Needed: the outer side plate of a roller chain for light motorcycles, 36.3 million a year. Two of them, with two pins of 4.51 mm diameter, join neighbouring inner links. The pins must be fast in the plate.

You set the hole spacing. Over one inner and one outer link, the taut chain must measure 25.40 mm, +0.038/-0. The inner link's holes are 12.70 mm apart. A pull takes up 0.11 mm of pin play in each outer link, and the press fits and the gauge's pull stretch the two links by about 0.04 mm together.

The next outer plate lies in the same plane, its nearest hole centre at least 12.5 mm from ours. Thickness may be 2.2 mm at most.

A plate normally carries 1.8 kN, repeated. One in each chain faces a loosely fitted partner and may carry the whole 3.6 kN. None may break below 10 kN. Mass counts, and the chain runs wet and dirty.

Spacing comes first. Aiming 0.02 mm long, near the middle of the band, gives 25.42 - 12.70 - 0.11 - 0.04 = 12.57 mm. Both holes are shaved in one stroke, since only the die can hold that distance.

The plate is stamped from 2.0 mm C45 strip, hardened to about 45 HRC and shot peened. A ball then brings the holes to 4.46 mm, 0.05 mm tight on the pins.

The eyes are 10.1 mm high. Beside a hole that leaves (10.1 - 4.46) × 2.0, less the edge chamfers, or 11.2 mm². The stress is 161 MPa at 1.8 kN and 321 MPa at 3.6 kN, and the plate breaks near 16 kN. At least 2.4 mm stays free to the next plate.

A 7.0 mm waist saves mass and still has more section than the eyes. Its arcs run tangent into them, so there is no corner to start a crack.

CAD program (OpenSCAD, mm):

```openscad
// Outer plate.

$fn = 96;

PITCH = 12.7;
PLATE_T = 2.0;
PLATE_EDGE = 0.2;
OUTER_HEIGHT = 10.1;
OUTER_WAIST = 7.0;
PIN_HOLE = 4.46;  // press fit
BUSHING_BORE = 4.62;
PIN_D = 4.51;  // size 428H
PIN_PLAY = BUSHING_BORE - PIN_D;
LINK_GROWTH = 0.04;  // on two pitches: the press fits spread each plate's holes apart, and the gauge's pull adds a little
LENGTH_ALLOWANCE = 0.02;  // on two pitches: taut, the chain is 0.08% long, where ISO 10190 allows 0 to 0.15%
OUTER_PITCH = PITCH - PIN_PLAY - LINK_GROWTH + LENGTH_ALLOWANCE;

eps = 0.01;

// Radius of a plate's waist, whose arcs run smoothly into the eyes.
function waist_radius(pitch, height, waist) =
    (pow(pitch / 2, 2) + pow(waist / 2, 2) - pow(height / 2, 2)) / (height - waist);

// Round end of a plate, chamfered on both faces.
module eye(r) {
    rotate_extrude()
        polygon([
            [0, 0],
            [r - PLATE_EDGE, 0],
            [r, PLATE_EDGE],
            [r, PLATE_T - PLATE_EDGE],
            [r - PLATE_EDGE, PLATE_T],
            [0, PLATE_T]
        ]);
}

// Cutter for one side of the waist, flared to chamfer both faces.
module waist_cutter(r) {
    rotate_extrude()
        polygon([
            [0, -eps],
            [r + PLATE_EDGE + eps, -eps],
            [r, PLATE_EDGE],
            [r, PLATE_T - PLATE_EDGE],
            [r + PLATE_EDGE + eps, PLATE_T + eps],
            [0, PLATE_T + eps]
        ]);
}

module plate(pitch, height, waist, hole) {
    radius = waist_radius(pitch, height, waist);
    waist_y = radius + waist / 2;

    difference() {
        union() {
            for (side = [-1, 1])
                translate([side * pitch / 2, 0, 0])
                    eye(height / 2);

            // The web's corners are the arc centres, so its sides pass through the tangent points.
            difference() {
                linear_extrude(PLATE_T)
                    polygon([
                        [-pitch / 2, 0],
                        [0, -waist_y],
                        [pitch / 2, 0],
                        [0, waist_y]
                    ]);
                for (side = [-1, 1])
                    translate([0, side * waist_y, 0])
                        waist_cutter(radius);
            }
        }

        for (side = [-1, 1])
            translate([side * pitch / 2, 0, -eps])
                cylinder(d = hole, h = PLATE_T + 2 * eps);
    }
}

plate(OUTER_PITCH, OUTER_HEIGHT, OUTER_WAIST, PIN_HOLE);
```
